- Turns a piston's upright stroke into the opposed travel of two gripper jaws, pushing both ways.
- Datum: middle of its top face, at the top of a 14.8 mm stroke.
- Jaws: each has a slot sloping 34° from upright, running outward going down. At datum height it spans x 10.96 to 17.04, 14.4 wide. Lips from x 5.9 to 10.96 leave a throat 8.4 wide.
- Housing: channel 18.4 wide; two upright keyways at x 0, 5 wide, their ends 36 apart. The floor lies 21.3 below the datum, with pockets at x ±18.5, 10 × 17, corners 3.5, 3.3 deep.
- Rod: its end is 6.2 below the datum, with an 8 mm square socket 3.1 deep; an M6 screw comes up through it.
- Loads: 1.2 kN along the stroke; up to 1.3 kN sideways when one finger touches first.
- Greased, dry; 4,000 a year.

Steel slides on steel under load here, so I choose 16MnCr5, case hardened, with hooks and tongues ground. The outline and grooves are milled from the two sides.

Each hook is 14 wide and 9.5 high, joined to the core by a 7 web that passes the jaw's throat. With the jaws open, the lips cover only about 6 of the hook's height; half the closing force at 8 bar then gives some 28 MPa.

At the bottom of the stroke the web stays 0.27 above the floor, while the hooks dip into the pockets. Their tips are cut off at x 22, which keeps them well clear of the pockets' rounded corners.

Two tongues, 4.94 thick and 30.6 across, run in the keyways and take the side load.

A 7.94 square spigot below locates the rod and stops it turning. The M6 thread goes right through, so the screw can engage over 7 mm.

The part in FreeCAD (millimetres):

```python
"""Wedge hook. Origin: middle of the top face."""

import math
import FreeCAD as App
import Part
from FreeCAD import Vector

SIDES = (1, -1)
LEAD_IN = 0.3
WEDGE_ANGLE = 34
WEDGE_RATIO = math.tan(math.radians(WEDGE_ANGLE))
WEDGE_WIDTH = 14
WEB_WIDTH = 7
WEB_HEIGHT = 6.2
HOOK_HEIGHT = 9.5
CORE_X, HOOK_IN, HOOK_OUT, HOOK_TIP = 5.5, 11, 17, 22
HOOK_EDGE_R, HOOK_ROOT_R, WEB_R = 0.8, 0.4, 3.3
HOOK_BEVEL = 0.6
KEYWAY_WIDTH = 5
TONGUE_SPAN = 30.6
TONGUE_R = 0.5
TONGUE_ROOT_R = 0.7
GUIDE_PLAY = 0.06  # of tongues and rod; 0.035 is left after the housing is anodised
TONGUE_WIDTH = KEYWAY_WIDTH - GUIDE_PLAY
PISTON_THREAD = 6
SOCKET = 8
SOCKET_R = 1.5
SPIGOT_HEIGHT = 2.5
SPIGOT_PLAY = 0.06
SPIGOT = SOCKET - SPIGOT_PLAY


def slope_x(x, depth):
    """Where a wedge face that starts at x on the wedge's top lies at this depth."""
    return x + depth * WEDGE_RATIO


def rounded(outline):
    """A face in XY from (u, v, corner radius) points."""
    points = [Vector(u, v, 0) for u, v, r in outline]
    arcs = []
    for i, (u, v, r) in enumerate(outline):
        corner = points[i]
        back = (points[i - 1] - corner).normalize()
        ahead = (points[(i + 1) % len(points)] - corner).normalize()
        middle = (back + ahead).normalize()
        half_angle = back.getAngle(ahead) / 2
        reach = r / math.tan(half_angle)
        arcs.append(Part.Arc(corner + back * reach,
                             corner + middle * (r / math.sin(half_angle) - r),
                             corner + ahead * reach))
    edges = []
    for i, arc in enumerate(arcs):
        edges.append(Part.LineSegment(arcs[i - 1].EndPoint, arc.StartPoint).toShape())
        edges.append(arc.toShape())
    return Part.Face(Part.Wire(edges))


def rounded_rectangle(length, width, radius, center=(0, 0)):
    """A rectangular face in XY with rounded corners."""
    u, v = center
    return rounded([(u - length / 2, v - width / 2, radius), (u + length / 2, v - width / 2, radius),
                    (u + length / 2, v + width / 2, radius), (u - length / 2, v + width / 2, radius)])


def extrude_both(face, amount, placement):
    """A face in XY extruded by this amount each way, then placed."""
    bar = face.translated(Vector(0, 0, -amount)).extrude(Vector(0, 0, 2 * amount))
    return bar.transformed(placement.toMatrix())


def spigot():
    """A square pilot with a lead-in."""
    pilot = rounded_rectangle(SPIGOT, SPIGOT, SOCKET_R).extrude(Vector(0, 0, SPIGOT_HEIGHT))
    return pilot.makeChamfer(LEAD_IN, [e for e in pilot.Edges if abs(e.CenterOfMass.z - SPIGOT_HEIGHT) < 1e-6])


def wedge_outline(stock=0):
    """The wedge from the side as (x, z, corner radius), with stock on the hooks' faces."""
    inner, outer = HOOK_IN - stock, HOOK_OUT + stock
    half = [(slope_x(inner, WEB_HEIGHT), -WEB_HEIGHT, WEB_R), (slope_x(inner, HOOK_HEIGHT), -HOOK_HEIGHT, HOOK_EDGE_R), (HOOK_TIP, -HOOK_HEIGHT, HOOK_EDGE_R),
            (HOOK_TIP, (outer - HOOK_TIP) / WEDGE_RATIO, HOOK_EDGE_R), (outer, 0, HOOK_EDGE_R)]
    return half + [(-x, z, r) for x, z, r in reversed(half)]


groove_width = (HOOK_IN - CORE_X) * math.cos(math.radians(WEDGE_ANGLE))
side_view = App.Placement(Vector(0, 0, 0), App.Rotation(Vector(1, 0, 0), 90))

# A plate with a tongue on each cheek, cut to the wedge's outline
wedge = Part.makeBox(3 * HOOK_TIP, WEDGE_WIDTH, 3 * HOOK_HEIGHT,
                     Vector(-1.5 * HOOK_TIP, -WEDGE_WIDTH / 2, -1.5 * HOOK_HEIGHT))
tongue = rounded_rectangle(TONGUE_WIDTH, WEB_HEIGHT, TONGUE_R, (0, -WEB_HEIGHT / 2))
wedge = wedge.fuse(extrude_both(tongue, TONGUE_SPAN / 2, side_view)).removeSplitter()
roots = [e for e in wedge.Edges
         if abs(abs(e.CenterOfMass.y) - WEDGE_WIDTH / 2) < 1e-6 and e.Length < WEB_HEIGHT]
wedge = wedge.makeFillet(TONGUE_ROOT_R, roots)
wedge = wedge.common(extrude_both(rounded(wedge_outline()), TONGUE_SPAN, side_view)).removeSplitter()

# Grooves for the jaws' lips part the hooks from the core
for end in SIDES:
    slope = App.Placement(Vector(end * (CORE_X + HOOK_IN) / 2, 0, 0),
                          App.Rotation(Vector(0, 1, 0), -end * WEDGE_ANGLE))
    grooves = [extrude_both(rounded_rectangle(groove_width, WEDGE_WIDTH, HOOK_ROOT_R,
                                              (0, side * (WEB_WIDTH + WEDGE_WIDTH) / 2)),
                            2 * HOOK_HEIGHT, slope) for side in SIDES]
    wedge = wedge.cut(grooves).removeSplitter()
cheeks = [f for f in wedge.Faces
          if abs(abs(f.CenterOfMass.y) - WEDGE_WIDTH / 2) < 1e-6 and abs(f.CenterOfMass.x) > HOOK_IN]
wedge = wedge.makeChamfer(HOOK_BEVEL, [e for f in cheeks for e in f.Edges])

under_web = App.Placement(Vector(0, 0, -WEB_HEIGHT), App.Rotation(Vector(1, 0, 0), 180))
wedge = wedge.fuse(spigot().transformed(under_web.toMatrix())).removeSplitter()
wedge = wedge.cut(Part.makeCylinder(PISTON_THREAD / 2, 2 * HOOK_HEIGHT, Vector(0, 0, -1.5 * HOOK_HEIGHT)))

result = wedge.removeSplitter()
Part.show(result)
```
